Please design the shelf that keeps cooked food warm above a charcoal grill. It carries 2 kg and stays level while the lid swings it back.

Datum: the rear pivot, a 6 mm rod across the lid. A second pair of pivots, 6 mm pins in two struts, lies 135 mm in front and 15 mm below. The struts' inner faces are 719.2 mm apart and the shelf hangs between them.

The grill's cooking face is 59 mm below the datum, and food on it needs at least 100 mm of height. The lid's rear wall is 80 mm behind the datum and its roof about 200 mm above. Heat must reach the food, and small items must not roll off at front or rear. It gets greasy, reaches 260 °C and touches food, so no paint. 20,000 a year.

Unpainted and touching food points to stainless: 430 sheet, 0.8 mm, pierced, blanked, folded and brushed.

The shelf is 58 mm above the rear pivot, so 116 mm stay free over the grill. It is 717.2 mm wide, 1 mm clear of each strut, and about 180 mm deep. Its ends fold down into cheeks with 6.4 mm holes for both pivots, so no brackets are needed.

Two rows of 26 slots, 68 × 16 mm, let the heat through. They leave only about 43 mm of unbroken sheet along the span, which alone would sag badly. The front and rear edges therefore turn up 18 mm. They keep food on and raise the section's inertia to about 2,000 mm⁴, so 20 N spread along it bends it about 0.25 mm.

The cheeks are cut back between the pivots.

CAD program (FreeCAD, mm):

```python
"""Warming rack. A slotted shelf with a rim at front and rear, and its origin on the pivot rod"""

import FreeCAD as App
import Part
from FreeCAD import Vector

X, Y = 243, 385  # half depth, half length of the grill's firebox
T = 0.8
CLIP_T = 1.5
LIP = 18
PIN_HOLE = 6.4
HINGE_OUT = 22
HINGE_Z = 881
HINGE_X = X + HINGE_OUT
STRUT_X, STRUT_Z, STRUT_T = 130, 866, 2  # pivot in the firebox
RACK_PIN = (STRUT_X - HINGE_X, STRUT_Z - HINGE_Z)  # from the rack's pivot, so that the four pivots make a parallelogram
TAB_Y = Y - LIP - 4
STRUT_Y = TAB_Y - CLIP_T / 2 - 0.65  # outer face
RACK_Y, RACK_H, RACK_RIM = STRUT_Y - STRUT_T - 1, 58, 18

ALONG_X, ALONG_Y = Vector(1, 0, 0), Vector(0, 1, 0)


def edges_along(shape, axis):
    """The straight edges of a shape that are parallel to an axis."""
    return [e for e in shape.Edges if abs(e.tangentAt(e.FirstParameter).dot(axis)) > 0.999]


def block(x, z, length, width, height, axis, bend_z, r):
    """A block standing on z, centred on x and on y = 0, with its edges along axis at height bend_z rounded."""
    box = Part.makeBox(length, width, height, Vector(x - length / 2, -width / 2, z))
    bends = [e for e in edges_along(box, axis) if abs(e.CenterOfMass.z - bend_z) < 0.01]
    return box.makeFillet(r, bends)


front, rear = RACK_PIN[0] - 14, 30
middle = (front + rear) / 2

# shelf with a cheek folded down at each end
rack = block(0, -30, 400, 2 * RACK_Y, RACK_H + 30, ALONG_X, RACK_H, 2 * T).cut(
    block(0, -30, 400, 2 * (RACK_Y - T), RACK_H - T + 30, ALONG_X, RACK_H - T, T)
)
cheek = [
    (front + 3, RACK_H),
    (front + 3, RACK_PIN[1] - 10),
    (RACK_PIN[0] + 14, RACK_PIN[1] - 10),
    (RACK_PIN[0] + 35, 25),
    (-35, 25),
    (-14, -10),
    (rear - 3, -10),
    (rear - 3, RACK_H),
]
outline = Part.makePolygon([Vector(x, -Y, z) for x, z in cheek + cheek[:1]])
profile = Part.Face(outline).extrude(Vector(0, 2 * Y, 0))
corners = [e for e in edges_along(profile, ALONG_Y) if e.CenterOfMass.z < RACK_H - 1]
rack = rack.common(profile.makeFillet(8, corners))

# rims at front and rear
rims = block(
    middle, RACK_H - T, rear - front + T, 2 * RACK_Y - 6, RACK_RIM + T, ALONG_Y, RACK_H - T, 2 * T
).cut(block(middle, RACK_H, rear - front - T, 2 * RACK_Y - 6, RACK_RIM, ALONG_Y, RACK_H, T))
rack = rack.fuse(rims).removeSplitter()

slot_r = 16 / 2
slot_x = 68 / 2 - slot_r  # centre of the round ends
slot_wire = Part.Wire([
    Part.LineSegment(Vector(-slot_x, -slot_r, 0), Vector(slot_x, -slot_r, 0)).toShape(),
    Part.Arc(Vector(slot_x, -slot_r, 0), Vector(slot_x + slot_r, 0, 0), Vector(slot_x, slot_r, 0)).toShape(),
    Part.LineSegment(Vector(slot_x, slot_r, 0), Vector(-slot_x, slot_r, 0)).toShape(),
    Part.Arc(Vector(-slot_x, slot_r, 0), Vector(-slot_x - slot_r, 0, 0), Vector(-slot_x, -slot_r, 0)).toShape(),
])
slot = Part.Face(slot_wire).extrude(Vector(0, 0, -T))
slots = [
    slot.translated(Vector(middle + (i - 0.5) * 80, (j - 12.5) * 26, RACK_H))
    for i in range(2)
    for j in range(26)
]
pins = [
    Part.makeCylinder(PIN_HOLE / 2, 2 * Y, Vector(x, -Y, z), ALONG_Y)
    for x, z in [(0, 0), RACK_PIN]
]

result = rack.cut(slots).cut(pins)
Part.show(result)
```
